At the outlet of a kitchen tap's thin brass spout, a screwed aerator needs something to hold on to, and this small part supplies it, 50,000 times a year. The tube is 20 mm outside and reamed to 18.4 mm for the last 5 mm; counting outward from its tip, the aerator's shell has a female M22 x 1 thread 6 mm deep whose mouth comes level with the tip, and its rubber washer, 15 mm inside, 21 mm outside and 2 mm thick, is to be squeezed to 1.6 mm with its near face at 5 mm. The shell is unscrewed for descaling and may have 100 N hung on it, and the joint to the tube must never leak or turn.

The tube's wall, 0.8 mm at the reamed tip, is too thin to take a thread, so a separate brass piece carries the M22 x 1. It is turned from bar, brazed in and plated together with the spout.

Its neck is 18.25 mm across, which leaves 0.075 mm all round for the braze to run into. It laps 4.5 mm, more than five wall thicknesses, and stops 0.5 mm short of the reamed depth, so the shoulder always lands on the tube's end.

The threaded head is 5 mm long and ends in the flat that presses the washer. The 15 mm bore matches the washer's hole, so rubber does not hang into the stream. A 0.7 mm chamfer starts the thread and leaves a sealing face 2.8 mm wide.

The part in FreeCAD (millimetres):

```python
"""Nipple."""

import FreeCAD as App
import Part
from FreeCAD import Vector

M22_D = 22
EDGE, THREAD_LEAD = 0.3, 0.7  # broken edges; the chamfer that starts the thread
TIP_BORE = 18.4
BRAZE_PLAY = 0.15
NIPPLE_L, NIPPLE_BORE, NIPPLE_LAP, NIPPLE_LAP_D = 5, 15, 4.5, TIP_BORE - BRAZE_PLAY


def radial(*points):
    """Corners of a half section, from (diameter, length) pairs."""
    return [Vector(d / 2, 0, z) for d, z in points]


corners = radial((NIPPLE_BORE, -NIPPLE_LAP), (NIPPLE_LAP_D - 2 * EDGE, -NIPPLE_LAP),
                 (NIPPLE_LAP_D, -NIPPLE_LAP + EDGE), (NIPPLE_LAP_D, 0), (M22_D, 0),
                 (M22_D, NIPPLE_L - THREAD_LEAD), (M22_D - 2 * THREAD_LEAD, NIPPLE_L),
                 (NIPPLE_BORE, NIPPLE_L))
section = Part.Face(Part.makePolygon(corners + corners[:1]))
nipple = section.revolve(Vector(0, 0, 0), Vector(0, 0, 1), 360)

result = nipple
Part.show(result)
```
